Mast rollers on a stacker need short axles standing out from steel walls. One axle design serves all eight places, or 1,600 a year.

- The wall has a 25 mm hole and 16 mm of thickness around it. The joint is permanent, and nothing may project behind the wall.
- The roller bearing has a 35 mm bore, is 30 mm wide and has an inner ring 43.6 mm across. It sits 4.5 mm off the wall, must not rub on its outer ring, and must come off for replacement.
- A second, small roller faces outward on the same axis. Its 22.05 mm shank, 15 mm long, is pressed in.
- The opposing rail's web is 39 mm from the wall.
- The main roller carries up to 19 kN across the axle.

Everything here is round and on one axis, so the stub is turned in one piece from S355, which welds well.

A 24.9 mm spigot passes right through the 16 mm wall and is welded on both sides. The roller's middle is 19.5 mm from the wall, so 19 kN makes 370 N m. If the spigot carried all of that alone, it would see 244 MPa, still under yield.

A 43 mm collar, 4.5 mm thick, spaces the bearing and touches only its inner ring. The seat is 34.95 mm, a sliding fit, followed by a 1.6 mm groove for a circlip. The stub ends at 38 mm, 1 mm short of the opposing web. Its end is bored 22 mm, 16 mm deep, to grip the small roller's shank.

That shank is 0.05 mm tight and can swell the seat around it by 0.05 × 22 / 35 = 0.03 mm. A 34.98 mm seat would grow to 35.01 mm and lock the bearing on, and a worn roller might not come off without a press. So the seat and the short land beyond the groove are both 34.95 mm. They grow to 34.98 mm at most, and the bearing still slides off.

CAD program (CadQuery, mm):

```python
"""Roller stub."""

import cadquery as cq

RAIL_T = 16

MAST_ROLLER = (35, 77.7, 30)  # bore, outside, width; picked from graded sizes to suit each welded rail
STUB_COLLAR, STUB_END, STUB_SPIGOT = 4.5, 38, 25
SEAT_END = STUB_COLLAR + MAST_ROLLER[2]


def make_roller_stub():
    spigot = (STUB_SPIGOT - 0.1) / 2
    collar = 43 / 2
    # The small roller's shank swells the seat and the land beyond the groove by 0.03; the bearing still slides off.
    seat = 34.95 / 2
    groove = 33 / 2
    bore = 22 / 2
    return (
        cq.Workplane("XZ")
        .polyline([
            (0, -RAIL_T),
            (spigot - 3, -RAIL_T),
            (spigot, -RAIL_T + 3),
            (spigot, 0),
            (collar, 0),
            (collar, STUB_COLLAR),
            (seat, STUB_COLLAR),
            (seat, SEAT_END),
            (groove, SEAT_END),
            (groove, SEAT_END + 1.6),
            (seat, SEAT_END + 1.6),
            (seat, STUB_END - 0.6),
            (seat - 0.6, STUB_END),
            (bore + 0.5, STUB_END),
            (bore, STUB_END - 0.5),
            (bore, STUB_END - 16),
            (0, STUB_END - 16),
        ])
        .close()
        .revolve(360, (0, 0, 0), (0, 1, 0))
    )


result = make_roller_stub()
```
